Inside a motor's plastic lead hood, this piece must grip six insulated wires so that a pull of 40 N in all, or a push, never reaches their soldered joints. Heights are from the motor's flat top and widths from the hood's centre: three 1.6 mm wires lie at 6.4 mm, at −2.4, 0 and 2.4 mm; below them at 4.2 mm lie two of 1.3 mm, at −2.4 and 0, and one of 1.6 mm at 2.4 mm. The room is 10.4 mm wide, has a roof at 8.8 mm with 3.4 mm corners and sides that lean in by 2°, and is closed below by rubber at 0.8 mm; along the wires there are 1.85 mm between a grommet's flange, backed by the hood's front wall, and two ribs. The piece goes in from below after the wires are threaded, and 50,000 are needed a year.

Since the wires are already in place, the clamp is a comb that is pushed up over them. It is moulded in glass-filled PBT, stiff enough for narrow teeth.

- **Slots:** three columns open at the top. Each slot is 0.3 mm narrower than its wire: 1.3 mm for the thick ones and 1.0 mm for the thin ones. The lower wires enter first and the upper ones follow in the same column.
- **Depth:** each column ends at the underside of its lower wire, so the comb stops where the wires should lie.
- **Teeth:** the 2.4 mm pitch leaves 1.1 mm between the wide slots, and a bar at least 2.6 mm high joins the teeth below.
- **Outline:** it follows the room with about 0.1 mm to spare, so the hood keeps the comb from turning or spreading.
- **Thickness:** 1.8 mm nearly fills the space along the wires. A pull goes through the grommet's flange into the hood, and a push goes into the ribs.
- **Grip, still open:** 40 N over six wires is 6.7 N each. At a friction of about 0.3 on both sides, each side of a slot must press with 11 N, or about 7 MPa on a contact of 0.9 × 1.8 mm. Soft PVC insulation may not give that, and it creeps when warm, so the 0.3 mm pinch is not yet shown to hold. Before the comb is released, moulded samples must hold 40 N on the motor's own wires after a spell at running heat. If a wire slips, the slots must be made narrower, which only takes steel off the mould's blades.

The part in OpenSCAD (millimetres):

```openscad
// Lead clamp. A comb that is pushed up over the leads and pinches each; a pull on them goes through the grommet's flange into the hood. x runs across the hood from its centre, y is the height above the motor's flat top, and z runs along the leads from the grommet's flange to the ribs.

$fn = 96;

OUTLET_DRAFT = 2;
OUTLET_WALL = 1.2;
PAD_GAP = 0.8;
HOOD_W = 12.8;
HOOD_H = 10;
// the leads' clamp, whose slots are narrower than the wires
CLAMP_T = 1.8;
CLAMP_PLAY = 0.05;
PINCH = 0.3;
WIRE_D = 1.6;
BRAKE_WIRE_D = 1.3;
WIRE_PITCH = 2.4;
WIRE_ROWS = [4.2, 6.4];
ROOM_W = HOOD_W - 2 * OUTLET_WALL;

// Across, height and diameter of the leads U, V, W, brake, brake, earth.
grommet_holes = [
    for (k = [-1:1]) [k * WIRE_PITCH, WIRE_ROWS[1], WIRE_D],
    for (k = [-1:1]) [k * WIRE_PITCH, WIRE_ROWS[0], k < 1 ? BRAKE_WIRE_D : WIRE_D]
];

// Trapezoid on the x axis with drafted sides and its top corners rounded.
module outline(w, h, r) {
    corner_x = w / 2 - (h - r) * tan(OUTLET_DRAFT) - r / cos(OUTLET_DRAFT);
    hull() {
        polygon([[-w / 2, 0], [w / 2, 0], [0, h]]);
        for (side = [-1, 1])
            translate([side * corner_x, h - r]) circle(r);
    }
}

// Upright slot with round ends, its lower end at the origin.
module slot(length, w) {
    hull()
        for (y = [w / 2, length - w / 2])
            translate([0, y]) circle(d = w);
}

linear_extrude(CLAMP_T)
    difference() {
        translate([0, PAD_GAP])
            outline(ROOM_W - 4 * CLAMP_PLAY, HOOD_H - OUTLET_WALL - PAD_GAP - 2 * CLAMP_PLAY, 3.4);
        for (hole = grommet_holes)
            translate([hole[0], hole[1] - hole[2] / 2])
                slot(HOOD_H, hole[2] - PINCH);
    }
```
